A shield for the hip of a fighting robot, where a lever and air tubes lie open to knocks from the front and the side. It rides on the leg's lower link.

Datum: the link's hip pin, with x outward, z up, and y from the leg's middle plane toward the lever. Looking outward, the lever is on the right.

- The link's flat underside is at z = −12.5. It has M4 threads, 9 mm deep, at x = 43 and 57, y = 23.4.
- The link rocks 15.2° up and 16.5° down.
- The lever does not rock with it. It reaches x = 25, from y = 37 to 54, with its underside at z = 3.3 and its top at z = 16.
- The leg's air tubes run higher, from z = 12 up.
- The hip's side plate, from y = 29 to 37, has a lug of 18 mm radius round the pin. Above the lug its front edge slopes out to x = 30 at z = 12.
- Keep at least 75 mm above the floor with the link level; the pin is then at 126 mm.
- 8 a year, replaced when bent.

A guard that gets hit should bend rather than crack, and be cheap to replace. I laser-cut it from 3.04 mm 5052-H32 and fold it twice, with an inside radius of 4 mm.

The foot lies under the link on two M4 screws. The front wall hangs at x = 31, which clears the 18 mm lug by 13 mm at every angle, since both are centred on the pin. Beside the foot the wall reaches up to z = −8. With the link fully raised, its top edge there comes within 8.3 mm of the side plate's slope, and a wall as tall as the lever would strike the plate.

So low a wall ends 11.3 mm below the lever's underside and misses a level knock. From y = 40 outward, past the side plate, it therefore rises to z = 26. There it covers all but the innermost 3 mm of the lever's end, even with the link fully lowered, when its top edge sinks to z = 16. With the link fully raised it clears the lever's end by 2.7 mm; at x = 26 it would run 2.3 mm into it.

The second fold turns a wing back along the lever's outer side, with its inner face at y = 55 and its top at z = 26 too. It ends at x = −6: further back the lever widens to y = 54, where a dented wing would rub on it, so its side stays open there. A slot 3 mm wide separates the foot's bend from the taller wall, so that the sheet doesn't tear. The lower edge is 87 mm above the floor.

The tall wall hangs on a neck of 16.5 mm below that slot. A hard knock can twist the neck and lay the wall on the lever's end, 6 mm behind it; the leg may then not lift fully until the guard is replaced.

The screw hole at x = 43 comes so close to the bend, 2.7 mm, that it must be drilled after folding. The air tubes run nearer the leg's middle plane than the tall wall, over the foot and beyond it, and stay open to knocks. I ask the designer of the air lines for spiral wrap on them, for 4 mm tube, from their fittings to the chassis; it saves them from cuts, but not from a crushing blow.

The part in build123d (millimetres):

```python
"""Hip guard. Bent sheet that hangs under the lower link. The origin is on the floor under the hip's swing axis: the link's hip pin is at x = 40, z = 126, and the lever lies at -y."""

from build123d import *

CLEAR = {3: 3.4, 4: 4.5, 5: 5.5, 6: 6.6}
LOWER_Z = 126
LINK_H, LINK_T, LINK_IN = 25, 9.53, 18.6
GUARD_X, GUARD_T, GUARD_Y, GUARD_Z, GUARD_TIP = 71, 3.04, (-58, 4), (87, 118, 152), (34, 130)  # z of the lower edge, the top beside the foot, and the top before the lever
GUARD_STEP = -40  # from here outward the wall rises before the lever, clear of the hip's side plate
GUARD_BEND, GUARD_RELIEF = 4, 3  # the guard's corner is round
GUARD_FOOT_Y = -28
GUARD_END = 103
GUARD_SCREWS = (83, 97)  # the first hole is drilled after folding, as it lies close to the bend
GUARD_ROUND, GUARD_UNDER = GUARD_BEND + GUARD_T, LOWER_Z - LINK_H / 2
GUARD_HOLES = [(x, -LINK_IN - LINK_T / 2) for x in GUARD_SCREWS]
GUARD_WING = [(GUARD_X - GUARD_BEND, GUARD_Z[0]), (GUARD_X - GUARD_BEND, GUARD_Z[2]), (GUARD_TIP[0], GUARD_Z[2]), GUARD_TIP]


def guard_wall():
    """The flat between the two bends, as y and z."""
    start, notch, bend = GUARD_Y[0] + GUARD_ROUND, GUARD_FOOT_Y - GUARD_RELIEF, GUARD_UNDER - GUARD_ROUND
    with BuildSketch() as wall:
        Polygon((start, GUARD_Z[0]), (GUARD_Y[1], GUARD_Z[0]), (GUARD_Y[1], bend), (notch, bend), (notch, GUARD_Z[1]), (GUARD_STEP, GUARD_Z[1]), (GUARD_STEP, GUARD_Z[2]), (start, GUARD_Z[2]), align=None)
        fillet([v for v in wall.vertices() if abs(v.X - GUARD_STEP) < 0.01 and v.Y < GUARD_Z[2] - 1], GUARD_RELIEF)  # so that a knock doesn't tear the step
        with Locations((notch + GUARD_RELIEF / 2, bend)):
            SlotCenterToCenter(GUARD_RELIEF, GUARD_RELIEF, rotation=90, mode=Mode.SUBTRACT)
    return wall.sketch


def quarter_bend(plane, centre, align):
    with BuildSketch(plane) as bend:
        with Locations(centre):
            Circle(GUARD_ROUND)
            Circle(GUARD_BEND, mode=Mode.SUBTRACT)
            Rectangle(GUARD_ROUND, GUARD_ROUND, align=align, mode=Mode.INTERSECT)
    return bend.sketch


foot_w = GUARD_Y[1] - GUARD_FOOT_Y
with BuildPart() as guard:
    extrude(Plane.YZ.offset(GUARD_X) * guard_wall(), amount=GUARD_T, dir=(1, 0, 0))
    extrude(quarter_bend(Plane.XY.offset(GUARD_Z[0]), (GUARD_X - GUARD_BEND, GUARD_Y[0] + GUARD_ROUND), (Align.MIN, Align.MAX)), amount=GUARD_Z[2] - GUARD_Z[0], dir=(0, 0, 1))
    with BuildSketch(Plane.XZ.offset(-GUARD_Y[0])):
        Polygon(*GUARD_WING, align=None)
    extrude(amount=GUARD_T, dir=(0, 1, 0))
    extrude(quarter_bend(Plane.XZ.offset(-GUARD_FOOT_Y), (GUARD_X + GUARD_ROUND, GUARD_UNDER - GUARD_ROUND), (Align.MAX, Align.MIN)), amount=foot_w, dir=(0, 1, 0))
    with Locations((GUARD_X + GUARD_ROUND, GUARD_FOOT_Y, GUARD_UNDER)):  # foot
        Box(GUARD_END - GUARD_X - GUARD_ROUND, foot_w, GUARD_T, align=(Align.MIN, Align.MIN, Align.MAX))
    with Locations(*[(x, y, GUARD_UNDER) for x, y in GUARD_HOLES]):
        Hole(CLEAR[4] / 2)

result = guard.part
```
